We need the front one of two rails that carry a truck winch and bolt it up under a flat frame plate. 1,000 a year.

Measure from the rail's top face and the middle of its length, plus toward the motor. The top face lies against the plate, on a strip that runs forward from the housings; the fitter drills his own holes there and wants free length at both ends. Across the truck there is 1,050 mm.

Two housings bear on the rail's rear face, each with two M10 screws: at ±166.7 and ±230.2, 42.1 mm down. Rope load puts up to 33 kN on one housing, shared with the other rail.

Two raw castings cross under the rail and need 2 mm of air. A round neck of 39.5 mm radius is centred at +201.6, 105.5 down. A motor flange is centred at +321.6, 105.5 down, with a radius of 47 and an ear on top that reaches up to 40 mm below the top face, 29 wide. Road spray reaches everything.

The rail needs one flat leg against the plate and one down the housings, which is a stock angle. I take S355, 65 x 65 x 6, sawn to 914.4 mm, so more than 200 mm stays free beyond the outer screws at each end. Sawing, drilling, two milled cuts and paint are all it takes.

The 65 mm leg covers the screws at 42.1 mm with 23 mm below them. The holes are 11 mm for M10.

The leg's lower edge would foul the motor's ear and pass only 1 mm from the neck. Both reliefs are arcs of 28 mm radius, so one cutter makes them. The one at +321.6 is centred on the edge and clears the ear by 3 mm and the round flange by 2.2 mm at its corners. The one at +201.6 is centred 89.5 down, bites 3.5 mm into the leg and clears the neck by 3.2 mm at its corners.

The price is that only 37 mm of leg remains over the motor, so the plate bolts must sit close beside the housings.

CAD program (CadQuery, mm):

```python
"""Front angle."""

import cadquery as cq

ANGLE_LENGTH, ANGLE_TOP = 914.4, 13.5
ANGLE_LEG, ANGLE_WALL = 65, 6
MOUNT_DROP, MOUNT_X = 28.6, (-230.2, -166.7, 166.7, 230.2)  # mounting screws
NOTCH_R, NOTCH_DROPS = 28, (51.5, 76)  # the front angle's reliefs for the motor flange and the spur housing's neck
BOX_X = 201.6
SPUR_MODULE = 1.5
PINION_TEETH = 21
GEAR_TEETH = 59
IDLER_X = SPUR_MODULE * (PINION_TEETH + GEAR_TEETH) / 2
MOTOR_X = 2 * IDLER_X
NOTCHES = [(BOX_X + x, -ANGLE_TOP - drop) for x, drop in zip((MOTOR_X, 0), NOTCH_DROPS)]


def angle_bar(side):
    """A mounting angle: its heel lies on the X axis, and its top leg points to that side."""
    leg, wall = side * ANGLE_LEG, side * ANGLE_WALL
    bar = (
        cq.Workplane("YZ")  # no root or toe radii
        .polyline([(0, 0), (leg, 0), (leg, -ANGLE_WALL), (wall, -ANGLE_WALL), (wall, -ANGLE_LEG), (0, -ANGLE_LEG)])
        .close()
        .extrude(ANGLE_LENGTH / 2, both=True)
    )
    holes = (
        cq.Workplane("XZ")
        .pushPoints([(x, -ANGLE_TOP - MOUNT_DROP) for x in MOUNT_X])
        .circle(5.5)
        .extrude(-wall)
    )
    return bar.cut(holes)


notches = cq.Workplane("XZ").pushPoints(NOTCHES).circle(NOTCH_R).extrude(ANGLE_WALL)

result = angle_bar(-1).cut(notches)
```
